At the fixed end of a vacuum switch, this piece joins a stainless cap to a ceramic tube, centres a copper stem, and screens the line where metal, ceramic and vacuum meet. From the ceramic's end face as datum, the mouth is 64 mm across and 4 mm deep, with a 0.5 mm chamfer at its edge, then 63.5 mm; the tube is 71.5 mm outside. The cap's edge, from 65 to 67 mm diameter, is brazed to the other side of the joint. The stem is 23.9 mm across down to 11 mm inside the tube. A 52 mm disc under the cap reaches 1.2 mm inside, and a floating shield starts 28.9 mm inside. All is brazed near 820 °C, where steel, copper and ceramic expand unequally, and the room behind must pump out. The switch is built 20,000 times a year.

Steel and alumina shrink unequally after brazing, so the joint needs a metal that yields between them: oxygen-free copper, 0.8 mm thick. One drawn piece does all three jobs.

Its flange, 71.5 mm across, is the soft ring between cap and ceramic. The skirt is 63.4 mm outside, 0.6 mm smaller than the mouth. Copper outgrows alumina there by about 0.55 mm at brazing heat (11 × 10⁻⁶ × 800 K × 63 mm), so the skirt centres itself as the braze melts.

A 45° cone leads to a rounded crest 7 mm inside the tube, which shades the joint line from the field. The floor stays 5 mm clear of the disc, and its 24 mm hole centres the stem. Four notches of 4 mm diameter in the hole's edge vent the room behind. The 45° bends are restruck to a 1.2 mm inside radius. At the flange that is too large for the ceramic's 0.5 mm chamfer: such a bend holds the flange 0.07 mm off the end face when cold, and about 0.45 mm once the skirt has grown, so the braze cannot be trusted to seal. This one bend is therefore restruck to a 0.4 mm inside radius, which clears the chamfer even when the skirt fills the mouth. On the other side it leaves the flange flat from 64.2 mm diameter, under the whole of the cap's edge.

CAD program (CadQuery, mm):

```python
"""Fixed end shield. z = 0 is the flange's cap side and z runs into the tube; the ceramic's end face is at z = 0.8."""

import math

import cadquery as cq

ROOT_D = 71.5
REGISTER_D = 64
REGISTER_PLAY = 0.6  # the copper takes it up as it grows to brazing heat
COPPER_T = 0.8
END_SHIELD_D, END_REACH = 55, 7  # the crest lies this far inside the ceramic's end
END_SHIELD_R = 2 * COPPER_T  # of the middle line of the 45 degree bends, restruck
FLANGE_R = COPPER_T  # likewise of the bend at the flange, which must clear the ceramic's 0.5 chamfer
VENTS, VENT_D = 4, 4
CAP_HOLE = 24

# Middle line of the sheet
wall, crest = (REGISTER_D - REGISTER_PLAY - COPPER_T) / 2, END_REACH + COPPER_T / 2
cone = END_SHIELD_D / 2
shoulder = crest - wall + cone

# Corners of the sheet's two sides, (r, z)
half = COPPER_T / 2
miter = half * math.tan(math.radians(22.5))  # at the 45 degree bends
outside = [
    (CAP_HOLE / 2, crest + half),
    (cone + miter, crest + half),
    (wall + half, shoulder + miter),
    (wall + half, COPPER_T),
    (ROOT_D / 2, COPPER_T),
]
inside = [
    (CAP_HOLE / 2, crest - half),
    (cone - miter, crest - half),
    (wall - half, shoulder - miter),
    (wall - half, 0),
    (ROOT_D / 2, 0),
]


def corner(point):
    """Selector of one corner of the profile."""
    return cq.selectors.NearestToPointSelector((*point, 0))


profile = (
    cq.Sketch()
    .polygon([*outside, *reversed(inside), outside[0]])
    .vertices(corner(outside[1]) + corner(outside[2]))
    .fillet(END_SHIELD_R + half)
    .reset()
    .vertices(corner(inside[1]) + corner(inside[2]))
    .fillet(END_SHIELD_R - half)
    .reset()
    .vertices(corner(inside[3]))
    .fillet(FLANGE_R + half)
    .reset()
    .vertices(corner(outside[3]))
    .fillet(FLANGE_R - half)
    .reset()
)

shell = cq.Workplane("XZ").placeSketch(profile).revolve(360, (0, 0, 0), (0, 1, 0))
vents = (
    cq.Workplane("XY")
    .polarArray(CAP_HOLE / 2, 0, 360, VENTS)
    .circle(VENT_D / 2)
    .extrude(crest + COPPER_T)
)

result = shell.cut(vents)
```
